This part ties a quadcopter's four arms together and carries its power electronics. Datum: the aircraft's axis, y aft; 150 a year.

- Arm tubes, 22 mm wide, lie on top along the diagonals from 97 mm outward. Full thrust puts up to 480 N in-plane at each root.
- 6 mm posts pass through at (±90, ±90).
- Tray posts hang below on M4 screws at (±56, ±84). They carry battery and parcel, 30 N together.
- Four speed controllers sit on top, one per side, centred 68 mm out, with M3 screws 61 mm apart. They need cooling; their fins, 49 × 19 mm, hang 5 mm down.
- A circuit board stands on M3 posts on a 45 mm square.
- A case hangs from M3 screws at (±25, −87). Its leads pass a 9 mm hole at (0, −88).
- Grommets in the skin below: 21 × 34 mm at (0, 24), and 12 mm at (−46, −12) and (46, 12). Leads pass through them and must not chafe.

The shell leaves 200 mm square.

The plate works mainly in its own plane and has to spread heat, so a flat aluminium sheet does both jobs. It is 5052-H32, 1.5 mm thick, laser cut to 192 mm square with 6 mm corners, then anodised.

Two 4 mm blind rivets hold each arm, at 105 and 118 mm from the axis. Each takes 240 N, which is 240 / (4.1 × 1.5) = 39 MPa of bearing pressure in the sheet. The 6.2 mm post holes lie beyond them, with 4 mm of metal between.

The controllers lie flat on the plate, and their fins hang through 51 × 21 mm windows. Controllers, board and case are fixed in 4.2 mm holes for clinched nuts and posts, because 1.5 mm is too thin to tap. The controllers' nuts sit 30.5 − 25.5 = 5 mm from the windows' ends, and M3 clinch nuts usually need 4.8 mm. Windows 52 mm long would leave them 4.5 mm, 0.3 mm too little, so the edge could bulge and the nut hold less firmly. At 51 mm the windows still clear the fins by 1 mm at each end. The tray's M4 screws get 4.5 mm clearance holes. Each pulls the sheet down with about 30 / 4 = 7.5 N, 20 mm from an arm's centreline. In a strip 20 mm wide that makes 6 × 7.5 × 20 / (20 × 1.5²) = 20 MPa of bending stress, against a yield strength of 160 MPa.

The lead openings are 2 mm larger all round than the grommets' holes, so the leads bear on rubber and not on the plate's edges. The opening for the case's leads runs out to the front edge.

The part in build123d (millimetres):

```python
"""Centre plate."""

from build123d import *

ARMS = (225, 135, 45, 315)  # front right, rear right, rear left, front left
TIE_POSTS = [(x, y) for x in (-90, 90) for y in (-90, 90)]
TIE_POST_HOLE = 6.2
POWER_HOLE, POWER_SLOT = (0, 24), (21, 34, 7)
SERVO_HOLE, RANGER_HOLE, CASE_HOLE, CASE_HOLE_D = (-46, -12), (46, 12), (0, -88), 9
GROMMET = (12, 9, 14.5)
CENTRE, CENTRE_R, CENTRE_T, CENTRE_RIVETS = 192, 6, 1.5, (105, 118)
M4_CLEAR = 4.5
CLINCH_M3 = (4.2, 6.3, 1.5)
BLIND_HOLE = 4.1
POSTS = [(x, y) for x in (-56, 56) for y in (-84, 84)]
CASE_SCREWS = [(x, -87) for x in (-25, 25)]
BOARD_HOLES = 45
ESC_Y = 68
ESC_SCREWS = 61
ESC_WINDOW = (51, 21, 1.5)  # its ends keep 5 mm from the clinched nuts' centres


def grid(x, y):
    return [(i * x / 2, j * y / 2) for i in (-1, 1) for j in (-1, 1)]


def on_arm(arm, radius, z=0):
    return Rot(0, 0, arm) * Pos(radius, 0, z)


def controller_screws():
    return [Rot(0, 0, arm - 45) * Pos(s * ESC_SCREWS / 2, ESC_Y) for arm in ARMS for s in (-1, 1)]


with BuildPart() as plate:  # it also spreads the speed controllers' heat
    with BuildSketch():
        RectangleRounded(CENTRE, CENTRE, CENTRE_R)
        with Locations(*[on_arm(arm, r) for arm in ARMS for r in CENTRE_RIVETS]):
            Circle(BLIND_HOLE / 2, mode=Mode.SUBTRACT)
        with Locations(*TIE_POSTS):
            Circle(TIE_POST_HOLE / 2, mode=Mode.SUBTRACT)
        with Locations(*POSTS):
            Circle(M4_CLEAR / 2, mode=Mode.SUBTRACT)
        with Locations(*controller_screws(), *grid(BOARD_HOLES, BOARD_HOLES), *CASE_SCREWS):
            Circle(CLINCH_M3[0] / 2, mode=Mode.SUBTRACT)
        with PolarLocations(0, 4), Locations((0, ESC_Y)):
            RectangleRounded(*ESC_WINDOW, mode=Mode.SUBTRACT)
        with Locations(POWER_HOLE):  # the leads' openings stand back from the belly's grommets
            RectangleRounded(POWER_SLOT[0] + 4, POWER_SLOT[1] + 4, POWER_SLOT[2] + 2, mode=Mode.SUBTRACT)
        with Locations(SERVO_HOLE, RANGER_HOLE):
            Circle(GROMMET[0] / 2 + 2, mode=Mode.SUBTRACT)
        with Locations((CASE_HOLE[0], -CENTRE / 2)):
            SlotOverall(CENTRE + 2 * CASE_HOLE[1] + CASE_HOLE_D + 2, CASE_HOLE_D + 7, rotation=90, mode=Mode.SUBTRACT)
    extrude(amount=CENTRE_T)

result = plate.part
```
